This hose connector carries vacuum of up to -80 kPa out of the top of a suction pad's mount. The hose is pushed on once and stays.

- Hose: polyurethane, 6 mm outside, 4 mm bore.
- Port, measured from its end face: M6 x 1, threaded 9.5 mm deep.
- Gasket on that face: ø9, 1 mm thick free and 0.8 tightened; its inner lip closes on ø4.7.
- Tightened to 2.7 N m with an 8 mm spanner.
- At most 12 mm may stand above the port's face, and a nut of 10.9 mm bore must pass over.
- Air passage at least 2.2 mm.
- The shop has hexagon bar in inch sizes only.
- 20,000 a year, at low cost.

Turning from 5/16 inch hexagon bar gives 7.94 mm across flats with no milling, and an 8 mm spanner fits it. The material is free-cutting brass, nickel plated. The corners are trimmed to ø8.8, and the nut passes over them.

Two ridges of ø4.5 stretch the 4 mm hose. Their steep sides face the hexagon and resist a pull; the long tapers face the hose as it goes on. The tip is ø3.6, to start it.

Under the hexagon a ø4.7 relief, 1.5 mm long, gives the gasket's lip its seat. It is also the weakest section under tightening: 2.7 N m pulls about 2,250 N through 12.4 mm² round the 2.5 mm bore, or 181 MPa against a yield of 310. The 8.5 mm stud ends short of the thread's bottom. With the gasket, 10 mm stands above the port.

CAD program (CadQuery, mm):

```python
"""Barb. The hexagon bears on z = 0."""

import math
import cadquery as cq

M6 = (6, 1)
EDGE = 0.3
CROWN = 30  # cone that trims the corners of a hexagon
CROWN_START = 0.95  # of the size across flats
HEXAGON_BAR = 25.4 * 5 / 16  # stock that takes an 8 mm spanner
M6_RELIEF_L = 1.5
BARB_AF, BARB_CORNERS, BARB_HEX_H = HEXAGON_BAR, 8.8, 2.2
BARB_L, BARB_SHANK_D, BARB_TIP_D, BARB_BORE = 7, 3.9, 3.6, 2.5
RIDGES, RIDGE_D, RIDGE_PITCH, RIDGE_LAND = 2, 4.5, 2.5, 0.4
BARB_STUD_L = 8.5
BARB_RELIEF_D = 4.7


def lead(thread):
    """Chamfer at the start of a male thread, to below its root."""
    return 0.7 * thread[1]


def crown(across, outside):
    """Radius at which the cone on a hexagon starts, and its height at the diameter outside."""
    start = CROWN_START * across / 2
    return start, (outside / 2 - start) * math.tan(math.radians(CROWN))


def half_section(*points):
    """A closed outline of (radius, z), to revolve."""
    return cq.Workplane("XZ").polyline(points).close()


def flats(across, height):
    """What is cut away round a hexagon."""
    return cq.Workplane("XY").circle(across).polygon(6, across / math.cos(math.pi / 6)).extrude(height)


def barb_ridges():
    """The hose end's outline, from the hexagon up."""
    top, points = BARB_HEX_H + BARB_L, [(BARB_SHANK_D / 2 + EDGE, BARB_HEX_H), (BARB_SHANK_D / 2, BARB_HEX_H + EDGE)]
    for k in range(RIDGES, 0, -1):
        z = top - k * RIDGE_PITCH
        points += [(BARB_SHANK_D / 2, z - RIDGE_LAND), (RIDGE_D / 2, z), (RIDGE_D / 2, z + RIDGE_LAND)]
    return [*points, (BARB_TIP_D / 2, top)]


r, tip, relief, outside = M6[0] / 2, lead(M6), BARB_RELIEF_D / 2, BARB_CORNERS / 2
start, drop = crown(BARB_AF, BARB_CORNERS)
barb = (
    half_section(
        (0, -BARB_STUD_L), (r - tip, -BARB_STUD_L), (r, tip - BARB_STUD_L), (r, -M6_RELIEF_L), (relief, -M6_RELIEF_L), (relief, 0),
        (outside, 0), (outside, BARB_HEX_H - drop), (start, BARB_HEX_H), *barb_ridges(), (0, BARB_HEX_H + BARB_L))
    .revolve(360, (0, 0, 0), (0, 1, 0))
    .cut(flats(BARB_AF, BARB_HEX_H))
    .faces(">Z").workplane(origin=(0, 0, 0))
    .cskHole(BARB_BORE, BARB_BORE + EDGE, 90)
)

result = barb
```
